- Separates a live metal plate, which holds one end of a hot cutting wire, from the earthed carriage behind it.
- Datum: middle of the block, on the carriage's front face.
- Carriage: 50 mm wide, with M4 threads 10 mm deep at 18 mm left and right of the middle.
- Live plate: its back lies 20 mm ahead of the carriage. It has holes for M5 screws at ±18 mm across and ±15 mm up, and is 4 mm thick.
- Live terminals begin 44 mm below the middle, behind the plate.
- 36 V, up to 3.2 A.
- Pull: 45 N sideways, 51 mm below the middle and 38 mm ahead of the carriage.
- Warm, with foam dust.
- Yearly need: 400.

No screw may run from the live side to the earthed side, so each side gets its own. Two M4 screws hold the block to the carriage. Their heads sit in 8 mm counterbores, 12 mm deep, and end 8 mm below the live plate. Four M5 threads for the plate are blind: their drilled holes stop 4 mm short of the carriage.

The sideways pull turns the block by 45 N x 51 mm = 2.3 N m. On screws 36 mm apart this is 64 N each. Acting 38 mm ahead of the carriage, the pull also tips the block over one side edge by 45 N x 38 mm = 1.7 N m. This draws the farther screw, 43 mm from that edge, by 40 N. M4 screws carry both easily, so two are enough.

Phenolic laminate takes the warmth, insulates, and is strong enough to be tapped directly. The block is milled from 20 mm plate in two set-ups, because a mould for 400 a year would not pay. It is as wide as the carriage, 50 mm, and 72 mm high, which leaves 8 mm to the live terminals below.

The model, in OpenSCAD:

```openscad
// Insulator, lying on its back: Z points ahead, from the carriage's face at 0 to the live plate, and Y points up.

$fn = 96;
eps = 0.01;

PITCH = 0.8;  // M5
CLEAR = 4.5;  // M4
SINK = 8;  // counterbores, M4
CARRIAGE_W = 50;
CARRIAGE_R = 2;
INSULATOR_H = 72;
INSULATOR_T = 20;
INSULATOR_GRIP = 8;
INSULATOR_SCREWS = [[-18, 0], [18, 0]];
HEAD_SCREWS = corners(36, 30);
HEAD_SCREW_D = 5;
HEAD_THREAD = 13.5;

function corners(width, height) =
    [for (x = [-width / 2, width / 2], y = [-height / 2, height / 2]) [x, y]];

module from_top(points, z, d, depth) {
    for (p = points)
        translate([p[0], p[1], z - depth])
            cylinder(d = d, h = depth + eps);
}

// A rectangle with round corners.
module plate(across, along, radius, thickness) {
    linear_extrude(thickness)
        offset(r = radius)
            square([across - 2 * radius, along - 2 * radius], center = true);
}

// Tapped holes are drilled three pitches past their thread.
module tapped_from_top(points, z, d, depth, pitch) {
    from_top(points, z, d, depth);
    from_top(points, z, d - pitch, depth + 3 * pitch);
}

// The screws to the carriage lie sunk, and those of the live plate end blind.
difference() {
    plate(CARRIAGE_W, INSULATOR_H, CARRIAGE_R, INSULATOR_T);
    from_top(INSULATOR_SCREWS, INSULATOR_T, CLEAR, INSULATOR_T + eps);
    from_top(INSULATOR_SCREWS, INSULATOR_T, SINK, INSULATOR_T - INSULATOR_GRIP);
    tapped_from_top(HEAD_SCREWS, INSULATOR_T, HEAD_SCREW_D, HEAD_THREAD, PITCH);
}
```
